This block connects a gear pump to its pipes, carries it, and must protect it when the outlet is blocked. Datum: midway between the two ports, in the face toward the pump, x across, y up, mm.

- Pump plate: 66 wide, y −30 to 33. Ports of 6 at x −8.5 (suction) and 8.5 (delivery), each sealed by an O-ring 7 x 1.5. M5 screws at (±25, ±22) enter up to 10. Pins of 5 at (±25, −8) stand 5 proud.
- Foot: top at y −50. Sunk M6 screws at x ±20; 5 mm pins, 10 proud, at x ±9; all 8 ahead of the datum face.
- Pipes: G1/8 fittings, suction from the front, delivery from the top.

Everything downstream is rated for 25 bar or more; relief should start at 20, back to the suction side. We stock a 6 mm ball, an M8 x 8 plug and a 6 mm spring that gives 15 N at 24 long. Resin, amine hardener. 400 a year.

A G1/8 thread in the top edge sets the thickness: 16 mm leaves 3.1 mm of steel on both sides of it. The block is milled from S235 flat bar, sealing face first, and blackened.

The relief valve needs no parts beyond those in stock. A 6.8 mm hole runs in from the suction side, 35.5 mm deep, so that plug, spring and ball fill it with the spring at 24 mm. The drill's own cone is the seat. The ball touches it on a circle of 3.1 mm, or 7.5 mm², so 15 N gives 2 MPa: 20 bar.

A 2.5 mm hole joins the seat to the delivery bore. The chamber lies 5 mm above the ports' line, where it cuts into the suction bore, so the relieved resin goes back there. It also passes clear above the pump's pins.

The plug goes in with anaerobic thread sealant, set flush and left to cure before resin is let in. Its M8 thread is plain and the chamber behind it is on the suction side, so without sealant the pump would draw air there and meter short. Both threads are degreased first, and the plug's first turn stays bare, so that no sealant reaches spring and ball. The sealant also holds the spring's setting.

Recesses 1.2 mm deep squeeze the 1.5 mm O-rings.

The part in FreeCAD (millimetres):

```python
"""Port block. Suction comes in at the front, and the metered stream leaves at the top. The relief valve's chamber cuts into the suction bore."""

import math
import FreeCAD as App
import Part
from FreeCAD import Vector

UP = (0, 0, 1)
DOWN = (0, 0, -1)
RIGHT = (1, 0, 0)
BACK = (0, 1, 0)
FORE = (0, -1, 0)
SEAM = {UP: BACK, DOWN: RIGHT, RIGHT: DOWN, BACK: DOWN, FORE: UP}  # the side of a tool where its round faces close
SIDES = (-1, 1)
G18 = 9.728  # G1/8 pipe thread, ISO 228
PITCH = {3: 0.5, 4: 0.7, 5: 0.8, 6: 1, 8: 1.25, G18: 0.907, 12: 1.25, 20: 1.5}
TAP_DRILL = {3: 2.5, 4: 3.3, 5: 4.2, 6: 5, 8: 6.8, G18: 8.8, 20: 18.5}
DOWEL = 5
SLIP = 0.02
DOWEL_IN = 10
DOWEL_ROOM = 0.5
LEAD_IN = 0.4
PORT_DEPTH = 6.4
UNIT_T = 10
PUMP_Z = 70
PUMP_W = 66
PUMP_TOP = 33
PORT_BLOCK_T = 16
PORT_X = 8.5
PUMP_FOOT = (120, 36, 10)
PUMP_FOOT_SCREW_X = 20
PUMP_SCREWS = [(s * 25, k * 22) for s in SIDES for k in SIDES]
PUMP_DOWEL_X, PUMP_DOWEL_Y, PUMP_DOWEL_IN = 25, -8, 5  # the stack's pins also reach into the port block, under the relief valve
PORT_D = 6
FOOT_DOWEL_X = 9
RELIEF_AT, RELIEF_END = (5, -6), 2.5  # y and z of the relief valve, and the x of its chamber's end
RELIEF_HOLE = 2.5
RELIEF_PLUG = 8

tools = []


def level(spots, z):
    return [(x, y, z) for x, y in spots]


def facing(spots, way):
    """Places for screws and tools that go in along way."""
    x, z = Vector(*SEAM[way]), Vector(*way) * -1
    turn = App.Rotation(x, z.cross(x), z, "ZXY")
    return [App.Placement(Vector(*spot), turn) for spot in spots]


def spun(outline):
    """The solid that an outline of (diameter, z) sweeps about z."""
    points = [Vector(d / 2, 0, z) for d, z in outline]
    face = Part.Face(Part.makePolygon(points + points[:1]))
    return face.revolve(Vector(0, 0, 0), Vector(0, 0, 1), 360)


def hole(spots, way, steps):
    """Sinks a tool with steps of (diameter, depth) at each spot."""
    tool = spun([(0, 0), *[(d, -depth) for d, depth in steps], *([(0, -steps[-1][1])] if steps[-1][0] else [])])
    tools.extend(tool.transformed(place.toMatrix()) for place in facing(spots, way))


def point(d):
    """Length of a drill's point."""
    return d / 2 / math.tan(math.radians(59))


def drill(spots, way, d, depth, end="through"):
    """end: through, point or flat."""
    tip = [(0, depth + point(d))] if end == "point" else []
    hole(spots, way, [(d, 0), (d, depth), *tip])


def tap(spots, way, size, depth, through=False):
    core, drilled = TAP_DRILL[size], depth + math.ceil(4 * PITCH[size]) / 2
    below = [] if through else [(core, depth), (core, drilled), (0, drilled + point(core))]
    hole(spots, way, [(size, 0), (size, depth), *below])


REAM_ROOM = 0.6  # a blind hole is drilled so much deeper than it is reamed


def ream(spots, way, d, depth):
    pilot, drilled = round(d - 0.2, 1), depth + REAM_ROOM
    below = [(pilot, depth), (pilot, drilled), (0, drilled + point(pilot))]
    hole(spots, way, [(d + 2 * LEAD_IN, 0), (d, LEAD_IN), (d, depth), *below])


def dowel_seat(spots, way, fit, depth=DOWEL_IN, d=DOWEL):
    """A blind hole for a pin that goes in so deep."""
    ream(spots, way, d + fit, depth + DOWEL_ROOM)


PORTS = [(s * PORT_X, 0) for s in SIDES]
PUMP_DOWELS = [(s * PUMP_DOWEL_X, PUMP_DOWEL_Y) for s in SIDES]
PORT_SEAL = (10, 1.2)  # recess for an O-ring 7 x 1.5
PORT_BLOCK_UNDER = UNIT_T + PUMP_FOOT[2] - PUMP_Z
RELIEF_MOUTH, RELIEF_DEPTH, RELIEF_D = (-PUMP_W / 2, *RELIEF_AT), PUMP_W / 2 + RELIEF_END, TAP_DRILL[RELIEF_PLUG]

thick, mid = PORT_BLOCK_T, -PORT_BLOCK_T / 2
p = Part.makeBox(PUMP_W, PUMP_TOP - PORT_BLOCK_UNDER, thick, Vector(-PUMP_W / 2, PORT_BLOCK_UNDER, -thick))
tap(level(PUMP_SCREWS, 0), DOWN, 5, 11.5)
dowel_seat(level(PUMP_DOWELS, 0), DOWN, SLIP, PUMP_DOWEL_IN)
drill(level(PORTS, 0), DOWN, PORT_D, thick / 2 + 1, "point")
drill(level(PORTS, 0), DOWN, *PORT_SEAL, "flat")
tap([(-PORT_X, 0, -thick)], UP, G18, PORT_DEPTH)
tap([(PORT_X, PUMP_TOP, mid)], FORE, G18, PORT_DEPTH)
drill([(PORT_X, PUMP_TOP, mid)], FORE, 5, PUMP_TOP, "point")
drill([RELIEF_MOUTH], RIGHT, RELIEF_D, RELIEF_DEPTH, "point")
drill([(RELIEF_END, *RELIEF_AT)], RIGHT, RELIEF_HOLE, PORT_X - RELIEF_END, "point")
tap([RELIEF_MOUTH], RIGHT, RELIEF_PLUG, RELIEF_PLUG + 2, through=True)  # the plug is set in thread sealant, which keeps air out of the suction side
tap([(s * PUMP_FOOT_SCREW_X, PORT_BLOCK_UNDER, mid) for s in SIDES], BACK, 6, 12)
dowel_seat([(s * FOOT_DOWEL_X, PORT_BLOCK_UNDER, mid) for s in SIDES], BACK, SLIP)

for tool in tools:
    p = p.cut(tool)

result = p
Part.show(result)
```
